Two hardened rods, 12 mm in diameter and 42 mm apart, guide a slider up and down a column, and this part closes the column's lower end. With the midpoint between the rods as datum and y to the rear, a 12 mm thick back plate stands at y 21 to 33, and flat cheeks lie against the sides at x ±50. The lower journal of the height screw runs at x 42 in a bronze bush, 8 mm outside and 5 mm long; it carries no thrust. The slider loads this end of the rods with up to 45 N, forward or back. The rods must be held against sliding out here, since their upper ends are only a slip fit. Battery packs pass beneath, so nothing may hang below. We need 200 a year in a dry workshop.

The loads are small; what matters is that the two rods stand parallel and stay put. I use a 12 mm plate of 6061-T6, 100 x 47 mm, milled from flat bar, with both rod seats reamed through in one set-up.

The plate runs 13 mm ahead of the rods' centres. That leaves 7 mm of metal in front of each rod, enough thread for an M5 set screw that grips the rod from the front. Gripping the rods at this end only lets them find their own line in the upper plate.

Three M6 screws go up into the back plate with their heads sunk 6.5 mm, so a pack sliding beneath can't catch on them. Two M4 threads in each side edge take a cheek. They lie 8 mm ahead of and 10 mm behind the rods' plane, which keeps them clear of the 8 mm bush seat between them.

The part in build123d (millimetres):

```python
"""Bottom plate."""

import math
from typing import NamedTuple
from build123d import *

UP = (0, 0, 1)
DOWN = (0, 0, -1)
FRONT = (0, -1, 0)
SIDES = (-1, 1)
HANGING = (Align.CENTER, Align.CENTER, Align.MAX)
PITCH = {3: 0.5, 4: 0.7, 5: 0.8, 6: 1, 8: 1.25, 10: 1.5, 14: 1}
TAP_DRILL = {3: 2.5, 4: 3.3, 5: 4.2, 6: 5, 8: 6.8, 10: 8.5, 14: 13}
CLEAR = {3: 3.4, 4: 4.5, 5: 5.5, 6: 6.6, 8: 9}
SUNK = {4: (8, 4.4), 5: (9.5, 5.4), 6: (11, 6.5)}
LEAD_IN = 0.5
SLIP = 0.03
POINT = 118


class Holes(NamedTuple):
    """Like holes in one face: out is the face's normal, at are the mouths."""
    out: tuple
    at: list
    d: float
    depth: float
    kind: str = "drill"  # drill, flat, tap, ream or bore
    through: bool = True
    cbore: tuple = (0, 0)
    fine: float = 0  # the pitch of a fine thread

    @property
    def pitch(self):
        return self.fine or PITCH.get(self.d, 0)

    @property
    def core(self):
        return self.d - self.fine if self.fine else TAP_DRILL.get(self.d)

    @property
    def drill_depth(self):
        return self.depth + (0 if self.through else {"tap": 3 * self.pitch, "ream": 1}.get(self.kind, 0))


def clear(m, out, at, depth, sunk=False):
    return Holes(out, at, CLEAR[m], depth, cbore=SUNK[m] if sunk else (0, 0))


def tapped(m, out, at, depth, through=False):
    return Holes(out, at, m, depth, "tap", through)


COLUMN_W = 100
PLATE_T = 12
COLUMN_FRONT = -13
BACK_FACE = 21
BACK_Y = BACK_FACE + PLATE_T / 2
BACK_SCREW_X = (-26, 0, 26)
ROD_D = 12
ROD_X = 21
SCREW_X = 42
BUSH_D = 8
CHEEK_SCREW_Y = (-8, 10)
END_RODS = Holes(UP, [(s * ROD_X, 0, PLATE_T) for s in SIDES], ROD_D + SLIP, PLATE_T, "ream")
END_BUSH = Holes(UP, [(SCREW_X, 0, PLATE_T)], BUSH_D, PLATE_T, "ream")
END_CHEEKS = [tapped(4, (s, 0, 0), [(s * COLUMN_W / 2, y, PLATE_T / 2) for y in CHEEK_SCREW_Y], 9) for s in SIDES]
BOTTOM_BACK = clear(6, DOWN, [(x, BACK_Y, 0) for x in BACK_SCREW_X], PLATE_T, True)
BOTTOM_GRUBS = tapped(5, FRONT, [(s * ROD_X, COLUMN_FRONT, PLATE_T / 2) for s in SIDES], -COLUMN_FRONT - ROD_D / 2 + 1, True)
BOTTOM_PLATE_HOLES = [END_RODS, END_BUSH, BOTTOM_BACK, BOTTOM_GRUBS, *END_CHEEKS]


def facing(at, out):
    return Plane(origin=at, z_dir=out).location


def pierce(*tables):
    """Cuts the holes into the part that is being built."""
    for h in tables:
        mouths = [facing(p, h.out) for p in h.at]
        small = {"tap": h.core, "ream": round(h.d) - 0.2}.get(h.kind, h.d)
        with Locations(*mouths):
            Cylinder(h.d / 2, h.depth, align=HANGING, mode=Mode.SUBTRACT)
            if h.cbore[0]:
                Cylinder(h.cbore[0] / 2, h.cbore[1], align=HANGING, mode=Mode.SUBTRACT)
            if h.kind in ("ream", "bore"):
                Cone(h.d / 2, h.d / 2 + LEAD_IN, LEAD_IN, align=HANGING, mode=Mode.SUBTRACT)
            if h.drill_depth > h.depth:
                Cylinder(small / 2, h.drill_depth, align=HANGING, mode=Mode.SUBTRACT)
        if not h.through and h.kind in ("drill", "tap", "ream"):
            with Locations(*[m * Pos(Z=-h.drill_depth) for m in mouths]):
                Cone(0, small / 2, small / 2 / math.tan(math.radians(POINT / 2)), align=HANGING, mode=Mode.SUBTRACT)


def outline(corners, plane=Plane.XY):
    """A sketch through corners (u, v) or (u, v, radius)."""
    points = [c[:2] for c in corners]
    turn = sum(a[0] * b[1] - a[1] * b[0] for a, b in zip(points, points[1:] + points[:1]))
    with BuildSketch(plane) as s:
        Polygon(*(points if turn > 0 else points[::-1]), align=None)
        for c in corners:
            if len(c) > 2:
                fillet(s.vertices().sort_by_distance((c[0], c[1], 0))[0], c[2])
    return s.sketch


def oblong(u0, u1, v0, v1, r=0):
    return [(u, v, r) if r else (u, v) for u, v in ((u0, v0), (u1, v0), (u1, v1), (u0, v1))]


def plate(corners, t, *holes):
    with BuildPart() as p:
        extrude(outline(corners), t, dir=UP)
        pierce(*holes)
    return p.part


BOTTOM_OUTLINE = oblong(-COLUMN_W / 2, COLUMN_W / 2, COLUMN_FRONT, BACK_FACE + PLATE_T + 1)

result = plate(BOTTOM_OUTLINE, PLATE_T, *BOTTOM_PLATE_HOLES)
```
